Two people change a robot's batteries by pulling them out of its stern on this tray. Lengths run forward from the inner face of the 2 kg stern hatch, which is fixed to the tray's rear end. Two 21 kg batteries, 264 mm wide at the base, stand end to end from 25 to 376 mm, against a 4 mm upright plate that the tray also carries. Plastic guides run from 10 to 518 mm. They are 272 mm apart, and lips 21.5 mm above their sliding face reach in to 266 mm apart and hold the tray down. It travels 337 mm to a stop, fully loaded, and is then lifted away by both ends. Ten a year are built, for wet and dirty sites.

The hard case is the tray pulled out to its stop. About 378 N of battery then hangs beyond the guides, centred 161 mm out, which makes 61 Nm; hatch and tray bring it to about 72 Nm. A flat 3 mm sheet would see 177 MPa and sag visibly. With its sides folded up 21 mm the section modulus is about 770 mm³ and the stress 94 MPa, well under the yield of S235.

The same sides run under the guides' lips with 0.5 mm of play. The tray is 518 mm long, so 163 mm of its full-height sides is still held when it is out, and the lips take 72 / 0.163 = 440 N. Inside it is 265 mm wide, which keeps the batteries from shifting sideways.

Laser cutting and two folds need no tooling. The inner end has a 110 × 35 mm slot for the second person's hand, and its upper corners are cut back 8 × 4 mm so that it finds the lips on the way in.

The part in build123d (millimetres):

```python
"""Battery drawer.

x runs forward and z up from the robot's own origin: the hatch's inner face lies at x = -630, and the drawer's sliding underside at z = 146.
"""

import math
from build123d import *

STERN_X = -620
FLOOR_Z = 140
TUB_T = 3
STERN_FRAME_T = 8
GASKET_GAP = 2
INSIDE_Z = FLOOR_Z + TUB_T
HATCH_X = STERN_X - STERN_FRAME_T - GASKET_GAP  # the hatch's inner face
DRAWER_T = 3
CASE_W = 264
DRAWER_Y = CASE_W / 2 + 0.5 + DRAWER_T
DRAWER_SIDE_H = 21
DRAWER_TAIL = -112
DRAWER_Z = INSIDE_Z + 3
Z = Vector(0, 0, 1)


def outline(points, plane=Plane.XY):
    """A face through corners (u, v), or (u, v, radius) where one is rounded; it looks along the plane's z."""
    if sum(a[0] * b[1] - a[1] * b[0] for a, b in zip(points, points[1:] + points[:1])) < 0:
        points = points[::-1]
    corners = []
    for before, here, after in zip(points[-1:] + points[:-1], points, points[1:] + points[:1]):
        p, radius = Vector(*here[:2]), here[2] if len(here) > 2 else 0
        a, b = (Vector(*before[:2]) - p).normalized(), (Vector(*after[:2]) - p).normalized()
        half = math.radians(a.get_angle(b)) / 2
        reach = radius / math.tan(half)
        corners.append([p + a * reach, p + (a + b).normalized() * (radius / math.sin(half) - radius), p + b * reach] if radius else [p])
    edges = [Edge.make_three_point_arc(*corner) for corner in corners if len(corner) == 3]
    edges += [Edge.make_line(a[-1], b[0]) for a, b in zip(corners, corners[1:] + corners[:1]) if (a[-1] - b[0]).length > 1e-6]
    face = Face(Wire(edges))
    return plane * (face if face.normal_at().Z > 0 else -face)


def beside(path, offset, inner=0, outer=0):
    """The corners of a path, moved sideways; they take the inner radius where the path turns toward that side. A third number widens a corner's radii."""
    points, wider = [Vector(*p[:2]) for p in path], [sum(p[2:]) for p in path]
    ways = [(b - a).normalized() for a, b in zip(points, points[1:])]
    out = []
    for p, more, a, b in zip(points, wider, ways[:1] + ways, ways + ways[-1:]):
        q = p + Z.cross(a + b) * (offset / (1 + a.dot(b)))
        bend = a.cross(b).Z * offset
        out.append((q.X, q.Y, 0 if abs(bend) < 1e-9 else more + (inner if bend > 0 else outer)))
    return out


def folded(path, thickness, radius, plane):
    """The section of a sheet that is bent along this middle line."""
    left, right = (beside(path, side * thickness / 2, radius, radius + thickness) for side in (1, -1))
    return outline(left + right[::-1], plane)


def oblong(u0, u1, v0, v1, radius=0, plane=Plane.XY):
    return outline([(u0, v0, radius), (u1, v0, radius), (u1, v1, radius), (u0, v1, radius)], plane)


def level(z):
    return Plane.XY.offset(z)


def across(x):
    """The plane at x, with y and z as its coordinates."""
    return Plane.YZ.offset(x)


low, y, side = DRAWER_Z + DRAWER_T / 2, DRAWER_Y - DRAWER_T / 2, DRAWER_Z + DRAWER_SIDE_H
with BuildPart() as part:  # its tail stays under the guides' lips when it is drawn out to its stops
    extrude(folded([(-y, side), (-y, low), (y, low), (y, side)], DRAWER_T, 3, across(HATCH_X)), DRAWER_TAIL - HATCH_X)
    extrude(outline([(DRAWER_TAIL - 8, side), (DRAWER_TAIL, side), (DRAWER_TAIL, side - 4)], Plane.XZ), DRAWER_Y, both=True, mode=Mode.SUBTRACT)  # lead-in
    extrude(oblong(DRAWER_TAIL - 60, DRAWER_TAIL - 25, -55, 55, 17, level(DRAWER_Z)), DRAWER_T, mode=Mode.SUBTRACT)  # for the second man's hand

result = part.part
```
